A robot's welding torch has a brass body, live at up to 36 V and 350 A, held in an insulating holder. Your nut pulls the body's shoulder, 38 mm across, against the holder from in front, and covers whatever live metal sticks out there.

From the holder's front face, which is flat and 48 mm across:
- the body is plain and 24 mm across up to 1 mm;
- its M24 x 1.5 thread stands out from 1 to 20 mm;
- live copper, 16 mm in diameter, continues to 22 mm;
- plastic insulation of the same diameter follows to 26 mm;
- from there on it is a dead steel jacket of 16 mm, which runs straight for another 104 mm.

If the torch hits something, the joint takes up to 10 N m of bending before the crash mount gives. Spatter lands here, and the neck runs hot. Fitters have to undo it now and then. 400 per year.

It must insulate, stand heat and spatter, and carry a thread. I turn it from phenolic laminate, which doesn't melt as common thermoplastics do.

The nut's mouth has a relief 24.5 mm across and 3 mm deep. With only a 0.5 mm chamfer there, its M24 x 1.5 thread would jam on the plain first millimetre of the body with the nut still about 0.5 mm short of the holder, and couldn't pull the joint tight. The relief also clears the run-out of the body's thread. The two threads meet over 17 mm. Under 10 N m the joint tips about the rim of the body's 38 mm shoulder, unless the nut pulls with at least 10 / 0.019 = 530 N. Three times that keeps it closed all round, and shears the laminate at roughly 2 MPa over that thread length.

The wide bore ends at 26 mm, exactly where the dead jacket begins. From there a 16.2 mm hole follows the jacket to 40 mm. All live metal is thus inside, and 14 mm of close-fitting bore keeps spatter from it.

The rim is 43 mm across over the first 19 mm, for a hold by hand and the last pull with a strap wrench; there are no spanner flats. In front it steps down to 37 mm and tapers to 34 mm.

CAD program (build123d, mm):

```python
"""Torch nut."""

from functools import cache
from build123d import *

TORCH_NUT = [(24.5, 0, 0.5), (43, 0, 1), (43, 19, 1), (37, 19), (34, 40, 3), (16.2, 40, 0.5), (16.2, 26), (24, 26),
             (24, 3), (24.5, 3)]  # the relief at the mouth clears the body's plain start; M24 x 1.5 runs from 3 to 22


def anticlockwise(points):
    return sum(a[0] * b[1] - b[0] * a[1] for a, b in zip(points, points[1:] + points[:1])) > 0


def outline(points, bevel=False):
    """A sketch through the corners, each rounded (or chamfered) by its third number."""
    points = points if anticlockwise(points) else points[::-1]
    with BuildSketch() as sketch:
        Polygon(*[p[:2] for p in points], align=None)
        for u, v, size in [p for p in points if p[2:] and p[2]]:
            (chamfer if bevel else fillet)(sketch.vertices().sort_by_distance((u, v, 0))[0], size)
    return sketch.sketch


def revolved(profile):
    return solid_of_revolution(tuple(profile))


@cache
def solid_of_revolution(profile):
    with BuildPart() as body:
        revolve(Plane.XZ * outline([(p[0] / 2, *p[1:]) for p in profile], bevel=True), Axis.Z)
    return body.part


def cut(*solids):
    add(list(solids), mode=Mode.SUBTRACT)


def drill(holes):
    for kinds in (("seat", "seal"), ("relief", "sink"), ("drill", "blind", "ream"), ("tap", "nut", "port")):
        if tools := [Plane(h.at, z_dir=h.along) * revolved(h.profile()) for h in holes if h.kind in kinds]:
            cut(*tools)


profile = TORCH_NUT
holes = ()

with BuildPart() as piece:
    add(revolved(profile))
    drill(holes)

result = piece.part
```
